Side wall round the electric heater under a vacuum pump's boiler. It keeps hands from a plate at up to 330 °C and from live parts. Heights are from the boiler's underside; 400 a year.

- It is carried by a steel disc, 196.8 mm across, whose underside is 47.5 below. The disc's bolt heads reach 51.5 below and must not touch the bench.
- It holds insulation and slides up over a drip gutter, both 196 outside. The gutter's rim ends 17 above.
- Two cooling tubes arch over its top edge. Their inner legs reach 94 from the axis, their outer legs come in to 110, and the arch's underside is 49 above.
- A terminal box, 58 wide, is fixed to one side. Four wires with 6.3 mm push-on terminals pass into it, 25 below.
- When the pump is set down, up to 22 kg (216 N) rests on the lower edge.

The neighbours inside are 196 across, so the drum is 200 outside in 1.5 mm sheet. Its 197 bore clears them by 0.5 a side.

It is 100 high. The lower edge lies 54 below the boiler, which keeps the bolt heads 2.5 off the bench. The top edge is 46 above, 3 under the arched tubes.

At the bottom the wall turns inward to a 184 opening, and at the top it swells into a bead 214 across and turns back to 200. Both shapes stiffen what would otherwise be raw 1.5 edges. The bead stays 3 inside the tubes' outer legs.

A 36 mm hole, 25 below the boiler, lets the four wires through with their terminals on, and lies within the terminal box's width.

DC01 stretches well and welds to the box and disc. The part is spun, as 400 a year would hardly pay for dies. The bead is wider than the mouth above it, so the mandrel must split. Setting the pump down bends the lower corner, whose foot lies 5 mm inside the wall, to about 6 × 216 / (π × 188.5) × 5 / 1.5² = 5 MPa.

The part in build123d (millimetres):

```python
"""Casing. Its lower edge lies on z = 0; the boiler's underside is at z = 54."""

from build123d import *

CASING_D, CASING_H, CASING_T, BEAD_D, BEAD_Z, CASING_BEND = 200, 100, 1.5, 214, 83, 5
CASING_OPENING = 184
WINDOW_D = 36
MAINS_Z = 29


def wall_line(points, radius, zero=0):
    return FilletPolyline([(r, z - zero) for r, z in points], radius=radius, mode=Mode.PRIVATE).wire()


def wall(line, thickness, plane=Plane.XZ):
    with BuildSketch(plane) as section:
        trace(line, thickness)
    return section.sketch


DRUM_R, BEAD_R, BEAD_TOP = (CASING_D - CASING_T) / 2, (BEAD_D - CASING_T) / 2, CASING_H - CASING_T / 2
CASING_LINE = wall_line([(CASING_OPENING / 2, CASING_T / 2), (DRUM_R, CASING_T / 2), (DRUM_R, BEAD_Z),
                         (BEAD_R, BEAD_Z + BEAD_R - DRUM_R), (BEAD_R, BEAD_TOP), (CASING_D / 2, BEAD_TOP)], CASING_BEND)


def radial_holes(d, radius, z, count=1, start=0):
    """Drills through a round wall of the piece that is being built."""
    with Locations((0, 0, z)), PolarLocations(radius, count, start):
        Cylinder(d / 2, radius, rotation=(0, 90, 0), mode=Mode.SUBTRACT)


with BuildPart() as casing:
    revolve(wall(CASING_LINE, CASING_T), Axis.Z)
    radial_holes(WINDOW_D, DRUM_R, MAINS_Z)

result = casing.part
```
